One arm of our drone carries the safety pilot's radio receiver on its upper side. Please design the base it sits on. One per aircraft, 20 a year.

The arm is a painted tube, 20 mm square with a 0.8 mm wall. An 8 mm hole in its top face lets the receiver's cable out. The plug on that cable, 4 x 2.8 mm in section, has to come through after the base is in place. The receiver measures 16 x 28 x 7 mm. A hood covers it, 42 mm along the arm and 48 mm across, centred 14.5 mm outboard of the cable hole; it is fastened from below by 2.2 mm screws, 19 mm to each side of the arm's middle.

The load is only the parts' own weight with rotor wash and vibration. The cable must not chafe on the tube's edge. Sun, rain, -20 to +50 °C.

The base must sit square on a narrow tube and close a wider hood. It is a 2 mm plate of the hood's outline, 42 x 48 mm, with two lips that straddle the tube. They are 34 mm long and 5 mm deep, with 0.2 mm play a side, so the base aligns itself while the glue sets.

A short collar, 7.6 mm outside, drops 1.3 mm into the tube's hole. It lines the 0.8 mm metal edge and fixes the position along the arm. Its 5 mm bore just passes the plug, whose section is 4.9 mm across corners. Printed holes tend to come out 0.1 to 0.3 mm small, which would use up that 0.1 mm, so a 5 mm drill is run through the bore before the base is glued on.

Two 2.5 mm holes let the hood's screws through from below, outside the lips where a driver reaches.

ASA holds up in sun and rain. For 20 a year it is printed with the lips upward, so the broad face lies on the bed and nothing needs support.

The part in FreeCAD (millimetres):

```python
"""Receiver saddle."""

import FreeCAD as App
import Part
from FreeCAD import Vector

CORNERS = [(1, 1), (-1, 1), (-1, -1), (1, -1)]
TUBE = 20
TUBE_WALL = 0.8
RECEIVER_CASE = (42, 48, 13)
RECEIVER_FLOOR = 2
RECEIVER_CABLE_U = -14.5
RECEIVER_CABLE_HOLE = 8
HOOD_SCREW_V = 19


def four(x, y, centre=(0, 0)):
    """A point and its mirror images in both axes."""
    return list(dict.fromkeys((centre[0] + sx * x, centre[1] + sy * y) for sx, sy in CORNERS))


def punch(plate, places, d):
    """Round holes in the plate in hand."""
    return plate.cut([Part.makeCylinder(d / 2, RECEIVER_FLOOR + 2, Vector(x, y, -1)) for x, y in places])


length, width, _ = RECEIVER_CASE
saddle = Part.makeBox(length, width, RECEIVER_FLOOR, Vector(-length / 2, -width / 2, 0))
saddle = saddle.makeFillet(6, [e for e in saddle.Edges if e.BoundBox.ZLength > RECEIVER_FLOOR / 2])
saddle = punch(saddle, four(0, HOOD_SCREW_V), 2.5)

# lines the cable's hole in the tube
liner_height = TUBE_WALL + 0.5
liner = Part.makeCylinder(
    RECEIVER_CABLE_HOLE / 2 - 0.2, liner_height, Vector(RECEIVER_CABLE_U, 0, -liner_height)
)
bore = Part.makeCylinder(
    RECEIVER_CABLE_HOLE / 2 - 1.5, 2 * RECEIVER_FLOOR + 1, Vector(RECEIVER_CABLE_U, 0, -RECEIVER_FLOOR)
)

# lips that straddle the tube
lips = [
    Part.makeBox(length - 8, 2, 5, Vector(x - (length - 8) / 2, y - 1, -5))
    for x, y in four(0, TUBE / 2 + 1.2)
]

saddle = saddle.multiFuse([liner] + lips).cut(bore).removeSplitter()

result = saddle
Part.show(result)
```
